A spindle runs in two tapered roller bearings, back to back, and something has to set their preload and keep it. That is this part's job. The drag to reach is about 0.3 Nm, set by feel on the bench.

Take the rear bearing's inner ring face as datum. That face is 25 mm inside and 37 outside. The spindle carries an M25 x 1.5 thread from 1 mm to 8.5 mm behind it, where a gear cup is screwed to the spindle's end. The assembled spindle is then slid into a housing whose bore is 38 mm from 1 mm behind the datum onwards.

Cutting loads push on it with up to about 1 kN and reverse often. It lives in grease. We build 500 spindles a year.

The part has to turn finely, press squarely and pass into a 38 mm bore. A round nut in C45, turned complete and blackened, does that. At 36 mm across it clears the bore by 1 mm all round and covers nearly the whole inner ring face.

It is 7.5 mm long, which leaves 1 mm before the gear cup. The last millimetre towards the bearing is opened to 25.5, since the spindle's thread ends there; 6.5 mm of thread remains. At 1 kN the thread is hardly loaded, so thread locker against the reversing cuts matters more than length.

Flats would cost width that the bore doesn't give. Instead, four 3 mm holes, 4 deep, take a face spanner from behind. They sit at 15.25 mm radius, midway between thread and rim, with 1.25 mm of metal on each side.

The model, in OpenSCAD:

```openscad
// Ring nut. z = 0 on its rear face, toward the gear cup; the datum, the bearing's inner ring face, lies at z = 7.5.

$fn = 96;
eps = 0.01;

edge = 0.5;  // broken edges and lead-ins
drill_point = tan(20);  // height of a 140 degree point for each mm of radius
bearing_bore = 25;
bore_edge = 0.3;
relief = 0.25;
relief_l = 1;

ring_nut_d = 36;
ring_nut_l = 7.5;
ring_nut_hole_d = 3;
ring_nut_hole_r = 15.25;
ring_nut_hole_l = 4;
ring_nut_holes = 4;

module ring_nut_body() {
    bore_r = bearing_bore / 2;
    r = ring_nut_d / 2;
    rotate_extrude()
        polygon([
            [bore_r, bore_edge],
            [bore_r + bore_edge, 0],
            [r - edge, 0],
            [r, edge],
            [r, ring_nut_l - edge],
            [r - edge, ring_nut_l],
            [bore_r + relief, ring_nut_l],
            [bore_r + relief, ring_nut_l - relief_l],
            [bore_r, ring_nut_l - relief_l]
        ]);
}

// A blind hole down from the origin, with the drill's point.
module drilled(d, depth) {
    rotate_extrude()
        polygon([
            [0, eps],
            [d / 2, eps],
            [d / 2, -depth],
            [0, -depth - d / 2 * drill_point]
        ]);
}

difference() {
    ring_nut_body();
    for (k = [0 : ring_nut_holes - 1])  // for a face spanner
        rotate([0, 0, k * 360 / ring_nut_holes])
            translate([ring_nut_hole_r, 0, 0])
                rotate([180, 0, 0])
                    drilled(ring_nut_hole_d, ring_nut_hole_l);
}
```
